The last joint of a painting robot turns the gun. This part carries its shaft in the wrist's head. Datum: the wrist's centre, z toward the gun.

The head has a 44 mm bore, open from z = 6 to its face at z = 88. The face is 72 mm across and has four M3 threads, 10 deep, on a 56.5 circle. The shaft is 20 mm and runs in two sealed bearings, 20 x 32 x 7. The rear one starts at z = 27.5, against a bevel gear; the front one ends at z = 118, against the shaft's shoulder. The gun's flange turns from z = 119.

The gear pushes toward the gun with up to 360 N. A knock on the gun can tilt the joint at z = 88 with 32 N m. Outside there is paint mist, and every gram counts out here. The joint's zero needs a mark, in line with the flange's own dimple, which then stands at z = 123, midway between two of the head's threads. We make 150 robots a year.

The shaft's bearings have to stand far apart, so the nose reaches into the head with a long sleeve, 43.95 mm in the 44 mm bore and 60.5 deep, which also centres it. The gear's 360 N puts 90 N on each of the four M3 screws. The knock adds about 32,000 / (33 + 20) / 2 = 300 N on the far two, which their preload easily covers.

The bearings sit in 32 mm seats at the two ends, 83.5 mm apart between centres, so the gun's overhang loads them little. Between them the bore is 28 mm, which leaves shoulders of 2 mm a side. The rear shoulder takes the gear's push.

Outside the head the nose is 66 mm across and 30 long, inside the face's 72. The screw heads are sunk 8 mm, so 30 mm screws reach 8 mm into the head.

6061-T6 keeps it light, and every feature but the holes and the mark is round, so it is turned and bored. Anodising stands up to wiping. One dimple near the front edge marks zero.

The model, in FreeCAD:

```python
"""Wrist nose."""

import math
import FreeCAD as App
import Part
from FreeCAD import Vector

SLIP = 0.05  # off a pilot
EDGE = 0.5  # lead-in
MARK = (3, 1)  # the dimples that stand side by side at each axis's zero
CLEARANCE = {3: 3.4, 4: 4.5, 5: 5.5, 6: 6.6, 8: 9, 10: 11, 12: 13.5}
COUNTERBORE = {3: 6, 4: 7.5, 5: 9.5, 6: 11, 8: 15, 10: 18, 12: 20}
BEVEL_BACK = 27.5
SMALL_BEARING = (20, 32, 7)
HEAD_LENGTH = 88
NOSE_D, NOSE_LENGTH, NOSE_SLEEVE, NOSE_CIRCLE = 66, 30, 44, 56.5


def polar(radius, angle):
    return radius * math.cos(math.radians(angle)), radius * math.sin(math.radians(angle))


def bolt_circle(d, count, start=0):
    return [polar(d / 2, start + 360 * k / count) for k in range(count)]


def broken(outside, inside, edge=EDGE):
    """The half section (radius, z) of a turned piece, from its steps (diameter, z), with its square edges chamfered."""
    loop = [Vector(d / 2, 0, z) for d, z in [*outside, *inside[::-1]]]
    points = []
    for before, here, after in zip(loop[-1:] + loop, loop, loop[1:] + loop[:1]):
        a, b = here - before, after - here
        size = min(edge, 0.45 * a.Length, 0.45 * b.Length)
        a.normalize()
        b.normalize()
        if a.cross(b).y < -0.9:
            points += [here - a * size, here + b * size]
        else:
            points.append(here)
    return points


def steps(start, *runs):
    """A stepped outline that begins at z = start; each run is a diameter and the z at which it ends."""
    ends = [start, *(z for _, z in runs)]
    return [(d, z) for (d, _), pair in zip(runs, zip(ends, ends[1:])) for z in pair]


CAP_HOLE = SMALL_BEARING[1] - 4
NOSE_END = HEAD_LENGTH + NOSE_LENGTH
NOSE_SECTION = broken(steps(BEVEL_BACK, (NOSE_SLEEVE - SLIP, HEAD_LENGTH), (NOSE_D, NOSE_END)),
                      steps(BEVEL_BACK, (SMALL_BEARING[1], BEVEL_BACK + SMALL_BEARING[2]), (CAP_HOLE, NOSE_END - SMALL_BEARING[2]), (SMALL_BEARING[1], NOSE_END)))

section = Part.Face(Part.makePolygon(NOSE_SECTION + NOSE_SECTION[:1]))
nose = section.revolve(Vector(0, 0, 0), Vector(0, 0, 1), 360)

# counterbored bolt holes
sink = 8
for x, y in bolt_circle(NOSE_CIRCLE, 4, 45):
    nose = nose.cut(Part.makeCylinder(CLEARANCE[3] / 2, NOSE_LENGTH + 1, Vector(x, y, HEAD_LENGTH - 1)))
    nose = nose.cut(Part.makeCylinder(COUNTERBORE[3] / 2, sink + 1, Vector(x, y, NOSE_END - sink)))

# zero mark, with its drill point
d, depth = MARK
floor = Vector(NOSE_D / 2 - depth, 0, NOSE_END - 4)
dimple = Part.makeCylinder(d / 2, depth + 1, floor, Vector(1, 0, 0))
point = Part.makeCone(d / 2, 0, 0.3 * d, floor, Vector(-1, 0, 0))
nose = nose.cut(dimple.fuse(point))

result = nose.removeSplitter()
Part.show(result)
```
